A patrol robot's battery slides out at the tail in a drawer. Its front plate closes the battery's tunnel and carries the charging contacts.

Datum: the contacts' middle, 190 mm above ground.

- Tunnel: 230 mm wide, from 105 below to 110 above; an 8 mm wide foam seal runs on its edge.
- Frame brackets: 10 mm wide faces 155 mm to each side, M5 threads at 44 below and 82 above.
- Drawer: three M5 nuts, 60 mm apart, 69 below.
- Contact block: spigot 104 × 64 mm, flange 172 × 96, screws M4 on 156 × 60. It wears and is changed from outside.
- The robot may back into the charger with 700 N.
- Hood opening: 172 mm to each side, 118 above. Ground clearance: 115 below.
- A hand must be able to pull the drawer. Rain. 100 a year.

The push of 700 N has to reach the brackets, 155 mm to each side. Spread by the 172 mm flange, it bends the plate with 350 × (155 − 43) = 39 N m. In the middle, beside the spigot's opening and a screw hole, 157 mm of height remain. At 6 mm thickness that gives 39,200 / 941 = 42 MPa, which 6061-T6 bears easily.

So a flat laser-cut plate will do, 340 × 227 mm, powder coated. It covers the seal all round.

- The opening is 104.6 × 64.6 mm. The block's four M4 threads are cut in the plate itself, so the block comes off from outside.
- Seven 5.5 mm holes take four bracket and three drawer screws.
- Two upright slots, 90 × 22 mm, are the handles. They start 124 mm from the middle, outside the seal, so they let no water into the tunnel. Square laser-cut edges can cut the fingers that pull the loaded drawer, so the slots' edges are rounded by 1 mm on both faces, before the plate is coated.
- The lower corners are cut off at a slant.

The model, in build123d:

```python
"""Battery door. It shuts the bay, carries the dock's contacts, and hands their push on to the frame.

It is drawn lying flat: the origin is the contacts' middle on the inner face, y points up from the ground, and z (UP below) points out of the tail.
"""

from build123d import *

SIDES = (-1, 1)  # left, right
UP = (0, 0, 1)
DOWN = (0, 0, -1)
ON_BASE = (Align.CENTER, Align.CENTER, Align.MIN)
PITCH = {3: 0.5, 4: 0.7, 5: 0.8, 6: 1, 8: 1.25, 10: 1.5}
CLEAR = {3: 3.4, 4: 4.5, 5: 5.5, 6: 6.6, 8: 9, 10: 11}
TAIL_Z = 128
CHARGE_Z = 190
CHARGE_SPIGOT = (104, 64, 8)
CHARGE_SCREWS = (156, 60)
DOOR_Y = 170
DOOR_FOOT = 79
DOOR_TOP = 306
DOOR_T = 6
DOOR_SCREW_Z = (146, 272)
DOCK_BRACKET_Y = 150
FINGER_SLOT = (90, 22)
FINGER_SLOT_Y = 135
FINGER_ROUND = 1  # on both faces: fingers pull the loaded drawer by these edges
BAY_W = 230
DRAWER_SIDE = 40
DRAWER_Z = 93
ARM_T = 10


def corners(length, width):
    return [(a * length / 2, b * width / 2) for a in SIDES for b in SIDES]


def facing(at, way):
    return Location(Plane(at, z_dir=way))


def outline(points, plane=Plane.XY):
    """A sketch through (u, v) or (u, v, corner radius)."""
    with BuildSketch(plane, mode=Mode.PRIVATE) as sketch:
        with BuildLine():
            Polyline([p[:2] for p in points], close=True)
        make_face()
        for u, v, radius in (p for p in points if len(p) == 3):
            fillet(sketch.vertices().sort_by_distance((u, v, 0))[0], radius)
    return sketch.sketch


def rod(at, way, d, length, mode=Mode.ADD):
    with Locations(facing(at, way)):
        Cylinder(d / 2, length, align=ON_BASE, mode=mode)


def bore(at, way, d, length):
    rod(at, way, d, length, Mode.SUBTRACT)


def plain(at, way, d, depth, **more):
    return {"at": tuple(at), "along": tuple(way), "d": d, "depth": depth, **more}


def tapped(at, way, size, depth, blind=False):
    """In a through hole the tap runs on two pitches past depth."""
    thread = depth + 2 * PITCH[size] * (not blind)
    return plain(at, way, round(size - PITCH[size], 1), thread + 3 * PITCH[size], tap=size, tap_depth=thread)


def drill(holes):
    for hole in holes:
        bore(hole["at"], hole["along"], hole.get("ream", hole["d"]), hole["depth"])
        if "tap" in hole:
            bore(hole["at"], hole["along"], hole["tap"], hole["tap_depth"])
        if "countersink" in hole:
            with Locations(facing(hole["at"], hole["along"])):
                Cone(hole["countersink"] / 2, 0, hole["countersink"] / 2, align=ON_BASE, mode=Mode.SUBTRACT)


DOOR_SCREWS = [(s * (DOCK_BRACKET_Y + ARM_T / 2), z - CHARGE_Z) for s in SIDES for z in DOOR_SCREW_Z]
DRAWER_SCREWS = [(y, DRAWER_Z + DRAWER_SIDE - 12 - CHARGE_Z) for y in (-60, 0, 60)]
DOOR_HOLES = [tapped((x, y, DOOR_T), DOWN, 4, DOOR_T) for x, y in corners(*CHARGE_SCREWS)]

right = [(BAY_W / 2 + 8, DOOR_FOOT - CHARGE_Z, 10), (DOOR_Y, TAIL_Z - CHARGE_Z, 10), (DOOR_Y, DOOR_TOP - CHARGE_Z, 10)]
with BuildPart() as door:
    with BuildSketch():
        add(outline(right + [(-x, y, r) for x, y, r in right[::-1]]))
        RectangleRounded(CHARGE_SPIGOT[0] + 0.6, CHARGE_SPIGOT[1] + 0.6, 8, mode=Mode.SUBTRACT)
        with GridLocations(2 * FINGER_SLOT_Y, 0, 2, 1):
            SlotOverall(*FINGER_SLOT, rotation=90, mode=Mode.SUBTRACT)
        with Locations(DOOR_SCREWS + DRAWER_SCREWS):
            Circle(CLEAR[5] / 2, mode=Mode.SUBTRACT)
    extrude(amount=DOOR_T, dir=UP)
    fillet([edge for edge in door.faces().filter_by(Axis.Z).edges()
            if abs(abs(edge.center().X) - FINGER_SLOT_Y) < FINGER_SLOT[1] / 2 + 1 and abs(edge.center().Y) < FINGER_SLOT[0] / 2 + 1], FINGER_ROUND)
    drill(DOOR_HOLES)

result = door.part
```
